At the top of a gantry's mast, a removable cap carries a towing eye and a cable gland, and needs something to bolt to. The mast is a 60 mm square steel tube with 3 mm walls. Measured from its axis, the cap's four M8 x 20 bolts stand at ±47 mm both ways and pass 10 mm of cap. The eye's M12 shank hangs 10.5 mm below the cap at (−16, −14), and a 10 mm mains lead runs down the tube at (10, 13). The eye is pulled sideways with up to 300 N. Forty a year are built, for use in a dusty workshop.

A square flange of S235 plate, welded to the tube's end, gives the cap its seat. The bolts have 20 − 10 = 10 mm left below the cap, so the plate is 10 mm thick and tapped right through: full engagement, and no nuts to hold at the top of a mast.

It measures 120 x 120 mm, which leaves 13 mm from each bolt's axis to the edge. The 300 N pull, some 40 mm above the joint, adds only 300 × 40 / 94 = 130 N to a pair of bolts, so the spacing needs no more.

The middle is open, 52 mm square with 5 mm corners. The eye's shank reaches 22 mm from the axis and the lead 18, so both pass inside its 26 mm. The opening stays 1 mm within the tube's inner wall. Laser cutting makes all of it but the threads.

The part in CadQuery (millimetres):

```python
"""Mast head."""

import cadquery as cq

SMALL_TUBE = 60
MAST_FLANGE = 120
MAST_PLATE_T = 10
MAST_SCREWS = [(x, y) for x in (-47, 47) for y in (-47, 47)]


def mast_plate(hole, width=MAST_FLANGE, t=MAST_PLATE_T):
    return (
        cq.Workplane("XY")
        .rect(width, MAST_FLANGE)
        .extrude(t)
        .edges("|Z")
        .fillet(8)
        .cut(cq.Workplane("XY").pushPoints(MAST_SCREWS).circle(hole / 2).extrude(t))
    )


def window(width, length, depth, radius=5):
    return cq.Workplane("XY").rect(width, length).extrude(depth).edges("|Z").fillet(radius)


head = mast_plate(8).cut(window(SMALL_TUBE - 8, SMALL_TUBE - 8, MAST_PLATE_T))

result = head
```
